Design the rear half of a toy robot's closed right fist. It grips nothing, but a child will pull on it, and toy tests do so with 90 N. The datum is the centre of the wrist hole in the forearm's lower face. The forearm's end wall is 1.8 mm thick with a 19.3 mm hole, and a rib stands 2.5 mm above that wall; the forearm's two shells close round whatever is in the hole. The front half of the fist meets this one on the arm's middle plane. It has a 4.6 mm post with a 1.8 mm pilot hole that ends on that plane, 20 mm below the datum and 1.5 mm toward the body. One a robot, so 100,000 a year.

The forearm clamps the wrist, so one screw is enough to hold the fist's halves together. The wrist is a 19 mm neck with a 23 mm square flange, 1.9 mm thick, in the 2.5 mm space above the end wall. With its 15.6 mm bore, the whole neck has 92 mm² of section, and 90 N gives 1 MPa.

A cup in this half, about 4.8 mm wide and 1.5 mm deep, takes the end of the front half's post and lines up the seam. The screw enters from behind through a 2.4 mm hole, and its head lies sunk in a 4.7 mm well.

The piece is moulded ABS, hollow behind the knuckles and fingers so that thick joints do not leave sink marks. The curled fingers are bevelled blocks, which come out of a plain two-part mould. A 38 mm cuff covers the joint, 0.3 mm below the forearm.

The part in build123d (millimetres):

```python
"""Right fist back: x toward the body, y up the arm, z forward. The brief's datum lies at y = -114."""

import math
from bisect import bisect
from collections import namedtuple
from functools import cache
from itertools import accumulate
from build123d import *

WALL = 1.8
DRAFT = 1
SUNK = 1.5  # how far a hull reaches below its parting
PIN_DRAFT = 0.6  # on bosses, ribs and core pins
BIG = (2.6, 8)
SMALL = (2.2, 6.5)
WRIST_V = -114
WRIST_D = 19
PALM = [(14, -115), (15, -134, 20), (13.5, -144.5, 3), (-3, -147.5), (-15.5, -140.5), (-17, -130), (-11.3, -115)]
HAND_BACK, KNUCKLE_DOME = ((-141, 5, 20.2, 17.3, 3), (-132, 4.5, 20.7, 18, 2.8), (-124, 4.5, 19.8, 17, 2.6), (-116, 4.5, 18, 14.8, 2.4)), 5.5
FINGER = [(14, -133), (14, -146.7), (-3, -150), (-17.5, -142), (-19, -131), (-11, -130), (-9.5, -137), (-2, -141), (7, -139.5), (7, -133)]
THUMB = (([(12, -116), (12, -128), (-3, -126), (-3, -116)], 19), ([(-2, -116.4), (-2, -128), (-11, -131), (-17, -123), (-10, -116.4)], 21.5),
         ([(-10, -130), (-16, -122.5), (-20, -131), (-18.5, -139), (-11, -136.5)], 20))
FIST_SCREWS = [(-1.5, -134, 0)]
CUT = Mode.SUBTRACT
BACK, HAND = Plane.XY, Plane.YZ  # mirrors: the half behind the parting, and the right hand
Form = namedtuple("Form", "skin room proud wells", defaults=((), ()))  # proud: what stands below the parting; wells: screw holes from outside


def sin(angle):
    return math.sin(math.radians(angle))


def cos(angle):
    return math.cos(math.radians(angle))


def tan(angle):
    return math.tan(math.radians(angle))


def rect(x0, y0, x1, y1, r=0):
    return [(x0, y0, r), (x1, y0, r), (x1, y1, r), (x0, y1, r)]


def outline(points, z=0, inset=0):
    """A closed wire through corners (x, y) or (x, y, radius), drawn in by inset. One corner alone is a circle."""
    if len(points) == 1:
        return Wire.make_circle(points[0][2] - inset, Plane((*points[0][:2], z)))
    if sum(a[0] * b[1] - a[1] * b[0] for a, b in zip(points, [*points[1:], points[0]])) < 0:
        points = points[::-1]
    spots, bends = [Vector(p[0], p[1], z) for p in points], []
    for k, (corner, here) in enumerate(zip(points, spots)):
        come, go = (here - spots[k - 1]).normalized(), (spots[(k + 1) % len(spots)] - here).normalized()
        turn = math.atan2(come.cross(go).Z, come.dot(go))
        inward = Vector(-come.Y - go.Y, come.X + go.X).normalized()
        here += inward * (inset / math.cos(turn / 2))
        if len(corner) < 3 or not corner[2]:
            bends.append([here])
            continue
        r = max(corner[2] - math.copysign(1, turn) * inset, 0.15)
        reach = r * math.tan(abs(turn) / 2)
        bends.append([here - come * reach, here + inward * math.copysign(r / math.cos(turn / 2) - r, turn), here + go * reach])
    edges = []
    for bend, after in zip(bends, [*bends[1:], bends[0]]):
        edges += [Edge.make_three_point_arc(*bend)] if len(bend) > 1 else []
        edges.append(Edge.make_line(bend[-1], after[0]))
    return Wire(edges)


def pad(points, wide, narrow, draft=DRAFT, inset=0, bevel=0, true_at=None):
    """An outline extruded from z = wide to z = narrow with draft; bevel (or its width and height) chamfers the narrow end."""
    way, true_at = math.copysign(1, narrow - wide), wide if true_at is None else true_at
    across, high = bevel if isinstance(bevel, tuple) else (bevel, bevel)
    levels = [(wide, 0), (narrow - way * high, 0), (narrow, across)] if bevel else [(wide, 0), (narrow, 0)]
    return Solid.make_loft([outline(points, z, inset + more + way * (z - true_at) * tan(draft)) for z, more in levels], ruled=True)


def block(x0, y0, z0, x1, y1, z1):
    return Solid.make_box(abs(x1 - x0), abs(y1 - y0), abs(z1 - z0), Plane((min(x0, x1), min(y0, y1), min(z0, z1))))


def turned(profile, x=0, y=0, z=0, axis=(0, 0, 1)):
    """A solid of revolution: its profile is closed along the axis."""
    return hoop([*([(0, profile[0][1])] if profile[0][0] else []), *profile, *([(0, profile[-1][1])] if profile[-1][0] else [])], x, y, z, axis)


def hoop(profile, x=0, y=0, z=0, axis=(0, 0, 1)):
    """A closed profile of (radius, height) or (radius, height, corner radius) revolved about an axis through x, y, z."""
    solid = Solid.revolve(Plane.XZ * Face(outline(profile)), 360, Axis.Z)
    return Plane((x, y, z), x_dir=(0, 0, -1) if axis[2] == 0 else (1, 0, 0), z_dir=axis) * solid


def post(x, y, d, wide, narrow, draft=DRAFT, true_at=None):
    """A round boss or pin that tapers from z = wide to z = narrow; d holds at true_at, or else at the narrow end."""
    way, true_at = math.copysign(1, narrow - wide), narrow if true_at is None else true_at
    return turned([(d / 2 + way * (true_at - z) * tan(draft), z) for z in sorted((wide, narrow))], x, y)


def section(t, a, b, h, n, lean, sunk):
    """A superellipse across a hull at t: from a to b at the parting and h high. n: 2 an ellipse, 4 nearly square."""
    mid, half = (a + b) / 2, (b - a) / 2
    lean = min(lean * h, 0.3 * half)
    turns = [k * math.pi / 200 for k in range(201)]
    rise = [math.sin(v) ** (2 / n) if 0 < k < 200 else 0 for k, v in enumerate(turns)]
    fine = [(mid + (half - lean * r) * math.copysign(abs(math.cos(v)) ** (2 / n), math.cos(v)), h * r - sunk) for v, r in zip(turns, rise)]
    run = [0, *accumulate(math.dist(p, q) for p, q in zip(fine, fine[1:]))]
    spots = [(bisect(run, s := run[-1] * k / 12) - 1, s) for k in range(1, 12)]
    inner = [[p + (q - p) * (s - run[i]) / (run[i + 1] - run[i]) for p, q in zip(fine[i], fine[i + 1])] for i, s in spots]
    points = [Vector(u, t, z) for u, z in (fine[0], *inner, fine[-1])]
    ways = [Vector(-lean, 0, way * h).normalized() * (run[-1] / 12) for way in (1, -1)]
    return Wire([Edge.make_spline(points, ways, parameters=list(range(13)), scale=False), Edge.make_line(points[-1], points[0])])


@cache
def hull(rows, grow=0, start=0, end=0, barrel=False, count=20):
    """A smooth half body along y through rows (y, x0, x1, height, fullness), grown by grow. It reaches a little below the parting.
    start, end: the depth of a dome that closes that end; barrel: the dome keeps its width."""
    rows = [(t, a, b, h + SUNK, n) for t, a, b, h, n in rows]
    for way, depth in ((-1, start), (1, end)):
        t, a, b, h, n = rows[-(way > 0)]
        dome = [(t + way * depth * sin(v), *((a + b) / 2 + s * (b - a) / 2 * (0.85 + 0.15 * cos(v) if barrel else cos(v)) for s in (-1, 1)), h * cos(v), n)
                for v in (25, 45, 62, 76, 87) if depth]
        rows = rows + dome if way > 0 else dome[::-1] + rows
    steps = [math.hypot(q[0] - p[0], max(abs(v - u) for u, v in zip(p[1:4], q[1:4]))) for p, q in zip(rows, rows[1:])]
    rates = [[(v - u) / h for u, v in zip(p, q)] for p, q, h in zip(rows, rows[1:], steps)]
    slopes = [rates[0], *([2 * p * q / (p + q) if p * q > 0 else 0 for p, q in zip(u, v)] for u, v in zip(rates, rates[1:])), rates[-1]]

    def row(s):
        k = 0
        while k < len(steps) - 1 and s > steps[k]:
            s, k = s - steps[k], k + 1
        f, h = s / steps[k], steps[k]
        return [(1 + 2 * f) * (1 - f) ** 2 * u + f * (1 - f) ** 2 * h * p + f * f * (3 - 2 * f) * v + f * f * (f - 1) * h * q
                for u, v, p, q in zip(rows[k], rows[k + 1], slopes[k], slopes[k + 1])]

    wires, total = [], sum(steps)
    for i in range(count):
        s = total * (i / (count - 1) - 0.06 * sin(360 * i / (count - 1)))  # sections lie closer toward the ends
        (t, a, b, h, n), before, after = row(s), row(max(s - 2, 0)), row(min(s + 2, total))
        tilts = [math.atan2(way * (after[k] - before[k]), after[0] - before[0]) for k, way in ((1, -1), (2, 1), (3, 1))]
        t -= grow * math.sin(max(tilts, key=abs))
        a, b, h = (v + way * grow * math.cos(tilt) for v, way, tilt in zip((a, b, h), (-1, 1, 1), tilts))
        wires.append(section(t, a, b, h + 0.02 * grow, n, tan(DRAFT), SUNK + 0.02 * grow))
    return Solid.make_loft(wires)


def below(z=0):
    return block(-400, -400, z - 90, 400, 500, z)


def shell(form, *mirrors):
    """The moulding of a form, mirrored for the other side or hand."""
    piece = hollowed(form)
    for plane in mirrors:
        piece = piece.mirror(plane)
    return piece


@cache
def hollowed(form):
    with BuildPart() as piece:
        add(form.skin)
        add(form.room, mode=CUT)
        add(below(), mode=CUT)
        if form.proud:
            add(list(form.proud))
        if form.wells:
            add(list(form.wells), mode=CUT)
    return piece.part


def tube(x, y, d, hole, low, high=50):
    """A hollow boss that hangs from the wall down to low."""
    return hoop([(hole / 2, low), (d / 2, low), (d / 2 + (high - low) * tan(DRAFT), high), (hole / 2 - (high - low) * tan(PIN_DRAFT), high)], x, y)


def bosses(spots, screw=BIG):
    """Bosses with pilot holes of 0.8 d; spots are x, y and the level of the boss's end."""
    return [tube(x, y, round(2.1 * screw[0], 1), round(0.8 * screw[0], 1), z) for x, y, z in spots]


def wells(spots, screw=BIG):
    """What meets those bosses from the other half: sleeves, their ends (cupped, to locate the boss) and the holes for the screws."""
    cup, head = round(2.1 * screw[0], 1) / 2 + 0.12, 0.95 * screw[0] + 0.25
    sleeves = [post(x, y, 2 * cup + 2.8, 55, -4 if z > -1 else -z, true_at=0) for x, y, z in spots]
    ends = [turned([(0, -z), (cup, -z), (cup + 0.1, -z - 1.5), (cup + 1.05, -z - 1.5), (cup + 1.05 + (z + 2) * tan(DRAFT), 0.5)], x, y) for x, y, z in spots if z > -1]
    holes = [turned([(screw[0] / 2 + 0.1, -z), (screw[0] / 2 + 0.16, WALL - z), (head, WALL - z), (head + 60 * tan(DRAFT), 60 - z)], x, y) for x, y, z in spots]
    return sleeves, tuple(ends), tuple(holes)


def halves(skin, room, spots, welled, screw=BIG, extra=()):
    """The form of one half of a screwed housing: with the wells, or with the bosses."""
    sleeves, ends, holes = wells(spots, screw) if welled else (bosses(spots, screw), (), ())
    with BuildPart() as hollow:
        add(room)
        add(sleeves, mode=CUT)
    return Form(skin, hollow.part, ends, (*holes, *extra))


def upright(profile, x=0, y=0):
    """A profile revolved about an axis along y in the parting."""
    return turned(profile, x, y, axis=(0, 1, 0))


def bore(d, start, end):
    return [(d / 2, start), (d / 2, end)]


def fingers(low, high, inset, bevel=1.1):
    """Four joints of a curled finger, as bevelled pads."""
    return [pad([FINGER[k], FINGER[k + 1], FINGER[-2 - k], FINGER[-1 - k]], low, high, inset=inset, bevel=bevel) for k in range(4)]


@cache
def fist_form(side):
    flange, wall = WRIST_V + WALL + 0.35, 1.5
    with BuildPart() as skin:
        add(pad(PALM, -1, 10, bevel=0.6))
        add(hull(HAND_BACK, 0, KNUCKLE_DOME, barrel=True, count=14))
        add(fingers(-1, 8.3, -0.9))
        add(fingers(7, 16.5, -0.2))
        add([pad(joint, -1.2, high if side > 0 else high - 5.5, bevel=1.2) for joint, high in THUMB])
        add(upright(bore(38, WRIST_V - 6, WRIST_V), 2.5) & pad(rect(-30, WRIST_V - 4.3, 30, WRIST_V - 0.3), -1.5, 25, true_at=0))
        add([upright(bore(WRIST_D, WRIST_V - 2, flange + 1)), pad(rect(-11.5, flange, 11.5, flange + 1.9), -1, 11.5, PIN_DRAFT, true_at=0)])
    with BuildPart() as room:
        add(pad(PALM, -2, 10 - WALL, inset=wall))
        add(hull(HAND_BACK, -WALL, KNUCKLE_DOME, barrel=True, count=14).cut(pad(rect(0, WRIST_V - 4.6, 30, WRIST_V), 30, -5, true_at=0)))
        add([*fingers(-2, 14.7, wall, 0), pad(rect(5, -144.8, 11, -141.2), -2, 12.5)])
        add([pad(joint, -2, (high if side > 0 else high - 5.5) - WALL, inset=wall) for joint, high in THUMB])
        add(upright(bore(WRIST_D - 3.4, WRIST_V - 7, WRIST_V + 8)))
    return halves(skin.part, room.part, FIST_SCREWS, side < 0, SMALL)


result = shell(fist_form(-1), BACK, HAND)
```
